The battery of an outdoor drone slides in through the rear of the body, behind a door. Rain running down the rear must not reach the opening.
- Datum: middle of the flat rear end, 180 × 72 mm, x across and y up.
- The opening reaches to x ±77 and up to y 13.
- A rib on the door, 2 mm wide, faces the flat end. Its middle line runs up at x ±84.5 from y −24 and across at y 19.5.
- With the door home the rib stops 1.8 mm from the flat end. The latch may let it back off by another 0.4 mm.
- The door's side walls begin at x ±88.5.
- The door is open round each of its two latches, from x ±68.5 to ±80.5 and from y −20 to −2. The latches run through these holes into the opening, and stand out 15 mm from the door's outer face. The hull has a drain under each.
- The door is opened several times a day, by hand, so closing it must stay easy.
- Any water that does get in has to drain downward.
- 100 are needed a year.

A soft seal that closes under hand force points to closed-cell sponge. It is cut flat from self-adhesive sheet, so it sticks to the hull and needs no groove.

The sheet is 3 mm thick. With the door home the rib presses it to 1.8 mm, a squeeze of 40%. If the latch backs off by 0.4 mm, 2.2 mm is left and the squeeze is still 27%.

The band is 5 mm wide. That leaves 1.5 mm on either side of the 2 mm rib for a door that sits a little off, and the band's outer edge, at 87 mm, stays 1.5 mm inside the door's walls.

It forms an arch and not a ring. Water running down the rear is led round both sides of the opening, and the open bottom lets out whatever gets past.

The seal can't keep out rain at the two latches, whose holes in the door lie inside the arch. Without a hood, water running down the door drips onto the latches, 1 mm below the holes' upper edge, and can follow them into the opening. The door's designer is therefore asked for a hood above each hole, from x ±66 to ±83 and 18 mm deep. That is 2.5 mm past the hole on either side and 3 mm past the latch's end. Its underside falls from y 3 at the door to y −2 at the front edge, so that water drips off there and doesn't creep back to the latch. The seal keeps its shape, as the hoods stand on the door's outer face, but it keeps the rain out only together with them.

CAD program (CadQuery, mm):

```python
"""Door seal."""

import cadquery as cq

GASKET_T = 3
DOOR_SEAL = (84.5, 19.5)
DOOR_SEAL_LOW = -24
DOOR_SEAL_W = 5


def door_seal_band(width, z=0):
    """An arch over the battery's opening; x and y count from the middle of the flat end."""
    x, top = DOOR_SEAL
    x_out, top_out = x + width / 2, top + width / 2
    x_in, top_in = x - width / 2, top - width / 2
    return (
        cq.Workplane("XY", origin=(0, 0, z))
        .moveTo(-x_out, DOOR_SEAL_LOW)
        .lineTo(-x_in, DOOR_SEAL_LOW)
        .lineTo(-x_in, top_in)
        .lineTo(x_in, top_in)
        .lineTo(x_in, DOOR_SEAL_LOW)
        .lineTo(x_out, DOOR_SEAL_LOW)
        .lineTo(x_out, top_out)
        .lineTo(-x_out, top_out)
        .close()
    )


seal = door_seal_band(DOOR_SEAL_W).extrude(GASKET_T)

result = seal
```
